- Holds and limits a floating check disc on a damper valve.
- Datum: the valve's face; heights away from it.
- Valve: a central hub 9 across with a 6.1 hole. An M6 bolt or stem runs through and clamps this part on the hub with about 5 kN.
- Disc: 22 across, 0.38 thick, with a square window of 9.2 whose corners are rounded 1 mm. It must lift 1.0 mm, stay centred, and let oil through the window's corners while it is shut.
- Spring: 14.4 outside, wire 0.9. It presses on the disc and is 7.5 long with the disc shut. Its far end needs a seat and centring.
- The far end of this part meets an M6 nut or a 10.9 mm rod shoulder.
- Cylinder bore: 24.9; oil must flow past.
- 60,000 a year.

Three jobs stack up along one axis: guide the disc, stop it, seat the spring. Each needs a larger diameter than the last, so the piece has no undercut and can be cold formed from C10C wire and pierced 6.1.

The stem is 9 across, the same as the hub, and guides the window's flat sides with 0.1 mm a side. It is 1.38 long: the disc's 0.38 plus the 1 mm lift. There an 11 mm shoulder catches the window's sides. The window's corners reach 12.2 across, so they are never fully covered.

The body then widens to 12.2, which centres the spring's 12.6 bore. A flange 16 across and 1.5 thick seats the spring's end and leaves 4.4 mm a side to the cylinder for oil. The whole is 9.38 long.

The clamp is hardest on the stem's end: 5,000 N / 34.4 mm² = 145 MPa. Tumbling removes burrs.

The part in CadQuery (millimetres):

```python
"""Valve stop. Its stem guides the check disc, its shoulder ends the lift and its flange seats the spring."""

import cadquery as cq

VALVE_HOLE_D = 6.1
CHECK_T = 0.38
CHECK_LIFT = 1
CHECK_SPRING_L = 7.5
STOP_STEM_D, STOP_SHOULDER_D, STOP_PILOT_D, STOP_D, STOP_FLANGE = 9, 11, 12.2, 16, 1.5
STOP_L = CHECK_T + CHECK_SPRING_L + STOP_FLANGE
STOP_OUTSIDE = [(STOP_STEM_D / 2, 0), (STOP_STEM_D / 2, CHECK_T + CHECK_LIFT), (STOP_SHOULDER_D / 2, CHECK_T + CHECK_LIFT),
                (STOP_PILOT_D / 2, STOP_L - STOP_FLANGE), (STOP_D / 2, STOP_L - STOP_FLANGE), (STOP_D / 2, STOP_L)]

stop = (
    cq.Workplane("XZ")
    .polyline([(VALVE_HOLE_D / 2, 0), *STOP_OUTSIDE, (VALVE_HOLE_D / 2, STOP_L)])
    .close()
    .revolve(360, (0, 0, 0), (0, 1, 0))
)

result = stop
```
